A syringe pump's controller must notice when a stepper motor stalls. This part turns with the motor and interrupts a light beam, and the controller counts the pulses.

- Resolution: at least one pulse for every 0.03 mm of pusher travel. One motor turn moves the pusher 0.529 mm.
- Each pulse must span a whole number of the motor's 400 full steps.
- Shaft: 5 mm diameter, with a flat 2.0 mm from the axis.
- Pulley: its hub, 16 mm in diameter, begins 8.5 mm in front of the motor's face. The part sits against the hub, on the motor's side.
- Fork sensor: its gap runs from 6.6 to 9.6 mm in front of the motor's face. The beam crosses 13 mm from the axis, and the gap is closed beyond 18 mm.
- Speed: 152 rpm at the highest specified flow. There is no outside load.
- Place: inside the case, at 4 to 40 °C.
- Quantity: 1,000 a year.

The resolution needs 0.529 / 0.03 = 17.6, so at least 18 pulses a turn. Twenty is the next count that divides 400 steps evenly: one slot every 20 steps, or 0.026 mm of pusher travel.

A flat disc of 0.8 mm stainless 304 blocks the light fully and needs no coating. Laser cutting makes the outline, slots and bore in one operation. Against the hub, the disc has 1.1 mm of air on either side in the sensor's gap.

The slots are 1.8 mm wide, with bars of about 2.3 mm between them at the beam. They are 3.6 mm long, so the beam may sit somewhat off its 13 mm radius. The 32 mm outside diameter leaves a 1.2 mm rim round the slots and 2 mm to the closed end of the gap.

The slots start 3.2 mm outside the hub, which keeps them clear of the adhesive that joins disc and pulley. The D-shaped bore has 0.05 mm of clearance and locates the disc on the shaft's flat.

The part in OpenSCAD (millimetres):

```openscad
// Slotted disc.

$fn = 96;

SHAFT_FLAT = 0.5;
MOTOR_SHAFT = 5;
DISC_D = 32;
DISC_T = 0.8;
DISC_SLOTS = 20;
BEAM_R = 13;

SLOT_L = 3.6;
SLOT_W = 1.8;

// D-shaped bore, flat towards +x
module shaft_bore() {
    difference() {
        circle(d = MOTOR_SHAFT + 0.1);
        translate([MOTOR_SHAFT - SHAFT_FLAT + 0.05, 0])
            square(MOTOR_SHAFT, center = true);
    }
}

// Round-ended slot, long along x
module slot() {
    hull()
        for (side = [-1, 1])
            translate([side * (SLOT_L - SLOT_W) / 2, 0])
                circle(d = SLOT_W);
}

linear_extrude(DISC_T)
    difference() {
        circle(d = DISC_D);
        shaft_bore();
        for (i = [0 : DISC_SLOTS - 1])
            rotate(i * 360 / DISC_SLOTS)
                translate([BEAM_R, 0])
                    slot();
    }
```
